A loose table top rests on the boards below it, and leaves slide out from between them. Something soft has to separate the two, fixed to the underside of the top. The top is 1,230 mm long and its lower end edges are rounded to 2 mm. A drawn leaf rises 19 mm to come flush with the 18 mm top, so this layer fills exactly the difference.

There are four lines of support along the table: two over side rails 22 mm thick, and two over pairs of runners that together span 46 mm. A leaf's edge rubs along the strips with about 93 N in all, and on closing it is pushed back in under the end of the top. Nothing may stick out beyond the top's ends. A year's tables need 2,000.

The rise leaves 19 - 18 = 1 mm, so the strip is wool felt 1 mm thick. It cushions the top and lets a lacquered edge slide without scratching. A width of 50 mm covers a 46 mm pair of runners with 2 mm over on each side, and the same strip serves over the side rails.

The ends are the weak point, because a leaf pushed back in would catch a square-cut end and peel it off. So the flat part is 1,226 mm long, up to where the top's rounding begins, and each end then turns up 40° round the 2 mm radius. The cut edge sits above the leaf's path and still inside the top's 1,230 mm.

It is a plain rectangle die-cut from sheet, with its ends ironed round, and is glued on along its whole length.

CAD program (FreeCAD, mm):

```python
"""Felt strip."""

from math import cos, radians, sin

import FreeCAD as App
import Part
from FreeCAD import Vector

LENGTH = 1230
LIP_R = 2
FELT_W, FELT_T, FELT_TURN = 50, 1, 40  # each felt's ends turn up round the top's edge, so that a leaf cannot catch them
FELT_L = LENGTH - 2 * LIP_R  # between the turns

outer_r = LIP_R + FELT_T


def turn_point(side, r, angle):
    """Point on a turn: side is 1 (right) or -1 (left), angle is measured from straight down."""
    a = radians(angle)
    return Vector(side * (FELT_L / 2 + r * sin(a)), -FELT_W / 2, outer_r - r * cos(a))


def turn_arc(side, r):
    """Arc of a turn, from straight down to its end."""
    return Part.Arc(turn_point(side, r, 0), turn_point(side, r, FELT_TURN / 2), turn_point(side, r, FELT_TURN)).toShape()


def line(start, end):
    """Straight edge between two points."""
    return Part.LineSegment(start, end).toShape()


edges = [
    line(turn_point(-1, outer_r, 0), turn_point(1, outer_r, 0)),
    turn_arc(1, outer_r),
    line(turn_point(1, outer_r, FELT_TURN), turn_point(1, LIP_R, FELT_TURN)),
    turn_arc(1, LIP_R),
    line(turn_point(1, LIP_R, 0), turn_point(-1, LIP_R, 0)),
    turn_arc(-1, LIP_R),
    line(turn_point(-1, LIP_R, FELT_TURN), turn_point(-1, outer_r, FELT_TURN)),
    turn_arc(-1, outer_r),
]
felt = Part.Face(Part.Wire(edges)).extrude(Vector(0, FELT_W, 0))

result = felt
Part.show(result)
```
